Keep what a lugged tyre throws off the rails of a wheel's lift slide. The guard rides on the slide; 240 a year.

Datum: wheel axle, at the tyre's middle; y outboard, z up.
- Tyre: side at y 75.
- Wheel motor: 160 mm round, about the axle.
- Slide: M5 posts end at y 98, x ±66, z −68. M5 posts at z 226, y 163 end at x ±145; a 2 mm shroud lies on them.
- Motor cover: its back edge is at y 137, up to 146 mm either side.
- The leg's fixed plate starts at y 100 and runs between guard and slide. Drawn in, it is 286 mm wide up to z 246, between wings that start at x ±157. Its opening for the motor has a round top of radius 85, whose centre travels from z 0 to 280. It must stay shut at every height.
- A gusset above leaves a round notch of radius 90 about z 280.

Only 25 mm lie between tyre and leg plate. A 2 mm sheet at y 96 to 98 leaves 21 mm for mud and 2 mm to the plate.

The hard demand is the opening, which rises 280 mm against the guard. A round-topped tongue answers it: radius 87 about z 280, so it overlaps the opening by 2 mm at full travel. At the other end it fits the gusset's notch with 3 mm to spare. A 162 mm hole lets the motor through.

Two flanks, 298 mm apart outside, fold back past the moving plate with 4 mm of room a side. They lap 3 mm over the motor cover's edge. At the top they reach further back as tabs, over the shroud, and share its screws. The wide part ends at z 240, below the plate's shoulders.

5052 is laser cut, bent twice and powder coated. Four M5 screws hold it.

CAD program (CadQuery, mm):

```python
"""Splash guard. It rides on the sled between the tyre and the rails, and its tongue keeps the leg plate's arch shut at any height.
Here z = 0 lies 300 mm below the wheel's axle; x and y are the brief's."""

import cadquery as cq

SKIN = 2
LIFT_UP = 12
LIFT_DOWN = 268
TYRE_W = 150
AXLE = 300
PLATE_Y = TYRE_W / 2 + 25
ARCH_R = 85
RAIL_H = 30
BLOCK_Y = PLATE_Y + 26
RAIL_SHOULDER = 3
RAIL_Y = BLOCK_Y + RAIL_H
SLED_Y = RAIL_Y - RAIL_SHOULDER
SLED_T = 20
SHROUD_X = 147
SHROUD_Z = (492, 570, 720)
SHROUD_SCREW_Z = (526, 552)
GUARD_Y = PLATE_Y - 4
GUARD_Z = (206, 236, 540)
GUARD_SCREWS = [(s * 66, 232) for s in (1, -1)]
GUARD_TONGUE_R, GUARD_TONGUE_Z = ARCH_R + 2, AXLE + LIFT_UP + LIFT_DOWN  # the splash guard's tongue covers the leg plate's arch with the leg drawn out
POD_ROWS = [(210, 58, 48, 186), (236, 139, 74, 212), (250, 140, 88, 226), (390, 146, 97, 226), (425, 146, 130, 198), (490, 146, 130, 198)]  # height, half width at the back and at the face, face
POD_BACK = 137
BIG_D = 160
CLEAR = {3: 3.4, 4: 4.5, 5: 5.5, 6: 6.6, 8: 9, 10: 11, 12: 13.5}

x, (low, knee, top), lap, tab = SHROUD_X + SKIN, GUARD_Z, POD_BACK + 3, SHROUD_Z[0] + 4
back = SLED_Y + SLED_T
flank_low = knee + 4

# face and tongue, drawn as the +x half
face = (
    cq.Workplane("XZ", origin=(0, GUARD_Y, 0))
    .moveTo(0, low)
    .lineTo(POD_ROWS[0][1], low)
    .lineTo(x - 2 * SKIN, knee - 2)
    .lineTo(x - 2 * SKIN, top)
    .lineTo(GUARD_TONGUE_R + 10, top)
    .tangentArcPoint((GUARD_TONGUE_R, top + 10), relative=False)
    .lineTo(GUARD_TONGUE_R, GUARD_TONGUE_Z)
    .tangentArcPoint((0, GUARD_TONGUE_Z + GUARD_TONGUE_R), relative=False)
    .mirrorY()
    .extrude(-SKIN)
)

# flanks with their bends: a channel, trimmed to the flanks' outline
inside = (
    cq.Workplane("XY", origin=(0, GUARD_Y + SKIN, flank_low))
    .box(2 * (x - SKIN), back - GUARD_Y, top - flank_low, centered=(True, False, False))
    .edges("|Z and <Y")
    .fillet(SKIN)
)
outline = (
    cq.Workplane("YZ")
    .polyline([(GUARD_Y, flank_low), (GUARD_Y, top), (back, top), (back, tab), (lap, tab - 20), (lap, flank_low)])
    .close()
    .extrude(x + 1, both=True)
)
flanks = (
    cq.Workplane("XY", origin=(0, GUARD_Y, flank_low))
    .box(2 * x, back - GUARD_Y, top - flank_low, centered=(True, False, False))
    .edges("|Z and <Y")
    .fillet(2 * SKIN)
    .cut(inside)
    .intersect(outline)
)

face_holes = (
    cq.Workplane("XZ", origin=(0, GUARD_Y, 0))
    .moveTo(0, AXLE)
    .circle(BIG_D / 2 + 1)
    .pushPoints(GUARD_SCREWS)
    .circle(CLEAR[5] / 2)
    .extrude(-SKIN)
)
flank_holes = (
    cq.Workplane("YZ", origin=(0, SLED_Y + SLED_T / 2, SHROUD_SCREW_Z[0]))
    .circle(CLEAR[5] / 2)
    .extrude(x + 1, both=True)
)

result = face.union(flanks).cut(face_holes).cut(flank_holes)
```
